A rubber wiper at each end of a slide's carriage keeps chips out of the ball tracks. This part backs the rubber and holds it on the end cap.

Take the midpoint between the cap's two M2.5 screws as datum; they are 7 mm apart. The rubber is 1 mm thick and 11 mm high, and fits round a pad on the cap that stands 0.9 mm high. The rubber reaches the hardened raceways, whose faces are 33.8 mm apart; only rubber may touch them. The channel's floor lies 6 mm below the datum and a fixed boss passes 5.75 mm above it. Lengthwise there is 1 mm for this part.

It works among dry chips and grease. Each slide has two, so we need 2,000 a year.

A flat plate is enough, because the pad and not the plate's shape sets the squeeze. The screws pull the plate down on the pad at 0.9 mm, so the 1 mm rubber is pressed by 0.1 mm however hard they are tightened.

I cut it by laser from 0.6 mm stainless 304 and tumble it. That needs no press tool, and the steel won't rust where chips rub it.

The plate is 32.2 mm wide, which leaves 0.8 mm to each raceway, and 10 mm high, so the rubber stands out 0.5 mm above and below. Corners are rounded to 1 mm. Two 2.9 mm holes, 7 mm apart, take the M2.5 screws. The outline is symmetrical, so the plate fits either way round.

The model, in FreeCAD:

```python
"""Wiper plate."""

import FreeCAD as App
import Part
from FreeCAD import Vector

BALL_X = 16.5
GUIDE_GAP = 0.8
BLOCK_W = 2 * BALL_X - GUIDE_GAP
CAP_H = 11
CAP_SCREW_X = 3.5
WIPER_PLATE_T = 0.6
CLEARANCE = {2.5: 2.9, 3: 3.4, 4: 4.5, 5: 5.5, 6: 6.6}

plate = Part.makeBox(BLOCK_W, CAP_H - 1, WIPER_PLATE_T,
                     Vector(-BLOCK_W / 2, -(CAP_H - 1) / 2, 0))
corners = [e for e in plate.Edges if e.BoundBox.ZLength > WIPER_PLATE_T / 2]
plate = plate.makeFillet(1, corners)

for x in (-CAP_SCREW_X, CAP_SCREW_X):
    plate = plate.cut(Part.makeCylinder(CLEARANCE[2.5] / 2, WIPER_PLATE_T + 2, Vector(x, 0, -1)))

result = plate
Part.show(result)
```
